Under a guitar's top, on the neck side of the soundhole, a cross member must keep the top from sinking while the strings squeeze it lengthwise with up to 715 N. It is glued on square to the centre line, 57 mm from the centre of the 82 mm hole, where a ring inlaid from above (radii 43.5 to 65 mm) leaves the top only 1 mm thick. The sides stand 219 mm apart at its middle, closing by 0.3 mm for each millimetre toward the tail; blocks reaching 10 mm in from the sides are glued over its ends, starting 5 mm below the top, and flat patches beside the hole end 4.5 mm short of its centre line. Twelve are needed a year, as light as the job allows.

Stiffness across the top at low mass calls for spruce with the grain along the bar, set on edge. I make it 7 mm wide and 15 mm high. Height counts most: at 10 mm the bar would have only (10/15)³ = 30% of the bending stiffness. The width stays 1 mm clear of the patches.

It is about 218 mm long, the most that fits between the sides at its tailward edge, where they are closest. The last 15 mm at each end are 5 mm high and flat, which gives the 10 mm blocks a seat to hold the ends down. From there a hollow scallop rises to full height 45 mm from the end. The ends carry little bending, so the wood saved there costs little stiffness. The glue edge is straight because the top is flat. The router cuts the whole profile from a 7 mm board.

The part in CadQuery (millimetres):

```python
"""Upper bar. It reaches to the sides."""

from math import hypot
import cadquery as cq

BAR_W, BAR_H, BAR_END, BAR_SCALLOP = 7, 15, 5, 45
LENGTH = 217.7  # between the sides, less the glue line


def make_brace(length, width, height, end, scallop):
    """Along x, glued on y = 0, with scalloped ends."""
    x = length / 2
    run, drop = scallop - 3 * end, height - end
    sagitta = drop / 5
    chord = hypot(run, drop)
    middle = (
        x - scallop + run / 2 - sagitta * drop / chord,
        end + drop / 2 - sagitta * run / chord,
    )
    return (
        cq.Workplane("XY")
        .moveTo(0, 0)
        .lineTo(0, height)
        .lineTo(x - scallop, height)
        .threePointArc(middle, (x - 3 * end, end))
        .lineTo(x, end)
        .lineTo(x, 0)
        .close()
        .extrude(width / 2, both=True)
        .mirror("YZ", union=True)
    )


result = make_brace(LENGTH, BAR_W, BAR_H, BAR_END, BAR_SCALLOP)
```
